This is the upper cover of a laboratory robot's arm. Staff take hold of it to lead the arm by hand. Heights are from the top of the arm's beam, lengths from its middle.

- Beam: up to 72 mm wide, 8 mm thick; corners reach a radius of 189 mm. A 42 mm motor, 36 mm high, stands at 165 mm on one end.
- Lift carriage: a neck 50 mm wide, 0 to 8 mm high, enters through one long side at the middle.
- Side covers below: 84 mm wide outside, 79.7 mm inside, upper edge at −6.4 mm. M3 screws come through them at ±166 mm, height −14 mm.
- With the arm at its highest, a fixed bridge lies 22 mm above the beam, out to 95 mm each way.
- Nothing may pass a radius of 215 mm.
- A hand pushes with up to 25 N.
- It is wiped with 70% alcohol, and liquids get spilled on it.
- 200 a year.

The hood has to be tall over the motor and low under the bridge. Its ends rise to 41 mm above the beam, and at about 126 mm from the middle the top steps down and dips to 11 mm. At full height the raised ends stand beside the bridge, and the low part clears it by at least 4 mm. Inside, 1 mm remains above the carriage's neck.

The ends are rounded to a radius of 193 mm, which just encloses the beam.

It is moulded in ABS with 2 mm walls and 1° draft. At 200 a year the mould must stay simple, so it only opens and shuts. The notch for the neck is open at the bottom, and its sides lean 3° where steel shuts on steel. Four tabs reach down behind the side covers and take M3 inserts; their cross holes are drilled afterwards, which saves slides.

One closed top sheds spills, but the dip leads them to the middle, and on the carriage's side a bare edge lets them run onto the neck, where a gap of 0.4 mm lets them in. So a rib stands along that edge, 1.5 mm thick, its top level at 14 mm above the beam: it is 3 mm high at the middle, runs out at about 63 mm each way, and turns spills to the other side, where the wall is closed down to the seam. It clears the bridge by 8 mm, and its upper edges are rounded for the hand. How the ABS bears years of alcohol near the inserts is still to be tested.

CAD program (FreeCAD, mm):

```python
"""Arm hood. z = 0 lies 44 mm below the top of the beam, which runs along y; the carriage's neck enters from -x."""

import math
import FreeCAD as App
import Part
from FreeCAD import Vector

CARRIAGE_W = 50
NECK_Z = (41, 52)
COVER_W = 84
COVER_R = 193
COVER_WALL = 2
SEAM = 38
COVER_TOP = 85
COVER_STEP = (126, 67)
COVER_DIP = 55
DRAFT = 1
HOOD_SCREWS = 332
HOOD_SCREW_Z = 30
COVER_X, HOOD_HOLES = COVER_W / 2 - (SEAM - HOOD_SCREW_Z) * math.tan(math.radians(DRAFT)), [(s * HOOD_SCREWS / 2, HOOD_SCREW_Z) for s in (-1, 1)]
DIMPLES = [(-16, 0), (16, 0)]
TAB = (3, 9)
SPILL_RIB = (1.5, 140, 58)  # thickness, length with the sunk ends, and height of its top
COVER_EDGE, COVER_FILLET, SHUT_OFF = 1.8, COVER_WALL / 2, 3  # radii outside and inside, and the lean of steel that shuts on steel in the moulds


def grid(size, at=(0, 0)):
    return [(at[0] + i * size[0] / 2, at[1] + j * size[1] / 2) for i in (-1, 1) for j in (-1, 1)]


def tapered_block(at, size, z, height, taper):
    """A block on a rectangle centred at a point; its sides lean inwards by taper degrees."""
    wires = []
    for h in (0, height):
        lean = h * math.tan(math.radians(taper))
        x, y = size[0] / 2 - lean, size[1] / 2 - lean
        corners = [(-x, -y), (x, -y), (x, y), (-x, y), (-x, -y)]
        wires.append(Part.makePolygon([Vector(at[0] + u, at[1] + v, z + h) for u, v in corners]))
    return Part.makeLoft(wires, True, True)


def cover_plan(inset, z):
    """The plan with its rounded corners; the corners keep their centres at every inset."""
    r = 8 - inset
    w = COVER_W / 2 - inset
    cx = COVER_W / 2 - 8
    cy = math.sqrt((COVER_R - 8) ** 2 - cx ** 2)
    a = math.degrees(math.atan2(cy, cx))
    up = Vector(0, 0, 1)
    return Part.Wire([
        Part.makeLine(Vector(w, -cy, z), Vector(w, cy, z)),
        Part.makeCircle(r, Vector(cx, cy, z), up, 0, a),
        Part.makeCircle(COVER_R - inset, Vector(0, 0, z), up, a, 180 - a),
        Part.makeCircle(r, Vector(-cx, cy, z), up, 180 - a, 180),
        Part.makeLine(Vector(-w, cy, z), Vector(-w, -cy, z)),
        Part.makeCircle(r, Vector(-cx, -cy, z), up, 180, 180 + a),
        Part.makeCircle(COVER_R - inset, Vector(0, 0, z), up, 180 + a, 360 - a),
        Part.makeCircle(r, Vector(cx, -cy, z), up, 360 - a, 360),
    ])


def cover_form(inset, profile):
    """A cover's outer form, or the room in it: the plan, drafted away from the seam, and cut to a side profile."""
    height = COVER_TOP - SEAM + 2
    lean = height * math.tan(math.radians(DRAFT))
    form = Part.makeLoft([cover_plan(inset, SEAM), cover_plan(inset + lean, SEAM + height)], True, True)
    return form.common(profile)


def hood_form(inset, edge):
    y, z, top, end = COVER_STEP[0] + inset, COVER_STEP[1] - inset, COVER_TOP - inset, COVER_R + 5
    outline = [(2 - y, z), (-2 - y, top), (-end, top), (-end, SEAM - 1), (end, SEAM - 1), (end, top), (y + 2, top), (y - 2, z)]
    points = [Vector(-COVER_W, u, v) for u, v in outline]
    dip = Part.Arc(points[-1], Vector(-COVER_W, 0, COVER_DIP - inset), points[0]).toShape()
    side = Part.Face(Part.Wire(Part.makePolygon(points).Edges + [dip])).extrude(Vector(2 * COVER_W, 0, 0))
    side = side.makeFillet(4, [e for e in side.Edges if abs(e.CenterOfMass.x) < 1 and abs(e.CenterOfMass.y) < COVER_R])
    form = cover_form(inset, side)
    return form.makeFillet(edge, [e for e in form.Edges if e.BoundBox.ZMin > SEAM + 1 and (abs(e.CenterOfMass.x) > COVER_W / 2 - 8 or abs(e.CenterOfMass.y) > COVER_R - 8)])


def hood_room():
    """With the notch for the lift carriage."""
    notch = tapered_block((COVER_WALL / 2 - COVER_W / 2, 0), (3 * COVER_WALL, CARRIAGE_W + 2.5), SEAM, NECK_Z[1] + 0.4 - SEAM, SHUT_OFF)
    return hood_form(COVER_WALL, COVER_FILLET).fuse(notch).removeSplitter()


def spill_rib():
    """Stands on the edge above the notch and turns spills away from it; its foot and ends are sunk in the cover."""
    thick, length, top = SPILL_RIB
    foot = COVER_DIP - 1
    rib = tapered_block((1.6 - COVER_W / 2, 0), (thick, length), foot, top - foot, DRAFT)
    return rib.makeFillet(0.5, [e for e in rib.Edges if e.Length > thick and e.CenterOfMass.z > top - 0.01])


def hood_moulding():
    hood = hood_form(0, COVER_EDGE).fuse(spill_rib()).cut(hood_room())
    # tabs that reach down behind the side covers
    tabs = [tapered_block(p, TAB, HOOD_SCREW_Z - 4, COVER_TOP - COVER_WALL + 4.2 - HOOD_SCREW_Z, -0.6)
            for p in grid((2 * (COVER_X - COVER_WALL) - TAB[0] - 0.1, HOOD_SCREWS))]
    hood = hood.fuse(tabs).removeSplitter()
    # from the seam up they are one with the wall
    size = (1, TAB[1] + 2 * (SEAM - HOOD_SCREW_Z + 4) * math.tan(math.radians(0.6)))
    joints = [tapered_block(p, size, SEAM, 6, -0.6) for p in grid((COVER_W - 2 * COVER_WALL, HOOD_SCREWS))]
    hood = hood.fuse(joints).removeSplitter()
    return hood.cut([Part.makeCone(2.8, 3.2, 1.2, Vector(x, y, COVER_DIP - 0.8)) for x, y in DIMPLES])


hood = hood_moulding()
hood = hood.cut([Part.makeCylinder(4 / 2, 8, Vector(s * COVER_X, y, z), Vector(-s, 0, 0)) for s in (-1, 1) for y, z in HOOD_HOLES])

result = hood.removeSplitter()
Part.show(result)
```
